- Backbone of a long rubber seal below a rail carriage; the rubber is cured onto it.
- The seal is 105.6 mm long. End caps support its last 12.5 mm at each end; the 80.6 mm between them hang free.
- Grease inside presses the seal down with about 0.07 N per mm of length. Beyond 0.2 mm of sag it begins to vent grease; a little is tolerable.
- The supporting ledges are 3.2 mm wide. Above them is 2.6 mm of height, of which the rubber needs 1 mm.
- The ends must not scratch the caps as the seal slides in.
- Damp air and cleaner.
- 40,000 a year.

Stiffness decides the section. The ledge allows 3 mm of width, and the height left under the rubber allows 1.5 mm. For steel of 3 x 1.5 mm, I = 3 x 1.5³ / 12 = 0.84 mm⁴. Taken as simply supported over 80.6 mm, it sags 5qL⁴ / 384EI = 0.23 mm under 0.07 N/mm. That is just over 0.2 mm, so a little grease may vent at mid-span, which has to be tested. A strip 1 mm thick would sag 3.4 times as much, about 0.8 mm, and leak freely.

This is a stock shape, so I cut it from straightened flat wire and tumble it to take off the burrs. Stainless 430 is enough for damp air, as nothing rolls on it.

The strip is 103 mm long, 1.3 mm short of the seal at each end, so rubber and not steel leads the way into the caps. It has no holes or bends: the rubber's bond holds it.

CAD program (CadQuery, mm):

```python
"""Under seal strip."""

import cadquery as cq

BODY_L = 80.6
CAP_T = 12.5
STRIP_W, STRIP_T, STRIP_INSET = 3, 1.5, 1.3  # the under seal's backbone
PAD_X0, PAD_Y0 = 17.7, 7.4  # its pad, caught in the caps
UNDER_L = BODY_L + 2 * CAP_T

result = (
    cq.Workplane("XY", origin=(PAD_X0, PAD_Y0, 0))
    .box(STRIP_W, STRIP_T, UNDER_L - 2 * STRIP_INSET, centered=(False, False, True))
)
```
